Inside a press's control console, the wires to the push buttons need something to be tied to. Otherwise their weight and the press's shaking would work on the terminals.

- The part spans the console from side wall to side wall, 430.4 mm apart inside. The walls are sheet steel.
- It runs level behind the buttons. Their contact blocks end 112 mm in front of its centreline, and the console's rear lid is 93 mm behind it.
- Cable ties go round it at the middle and 110 mm to either side. They must not chafe, nor may the wires.
- A fitter may tug at the bundle with 100 N at mid-span, and the part must not stay bent.
- Dry, indoors, shaken at 48 strokes a minute, and at up to 88 when the strokes are short.
- 20 consoles a year, with one in each.

A plain round bar does the whole job. It has no edges that could cut a tie or rub through insulation, and ties can go on anywhere along it.

It is sawn from 9.5 mm mild steel bar to 430.4 mm, the width between the walls, so it can be welded to both. It is then painted with the console. Nothing has to be drilled or turned.

The tug decides the diameter. Taking the ends as free to tilt, 100 N in the middle gives 100 × 430 / 4 = 10.8 N m, and a stress of 10,800 / 84.8 = 127 MPa. Mild steel yields at 235 MPa, so the bar springs back. A 6 mm bar would see about 250 MPa even with rigidly held ends, and would begin to yield.

The part in CadQuery (millimetres):

```python
"""Lacing bar, drawn upright along Z about its middle; in the console it lies level, from side wall to side wall."""

import cadquery as cq

SHEET = 2.28
LACING_D = 9.525
CONSOLE = (435, 255, 1372)

length = CONSOLE[0] - 2 * SHEET

result = cq.Workplane("XY").circle(LACING_D / 2).extrude(length / 2, both=True)
```
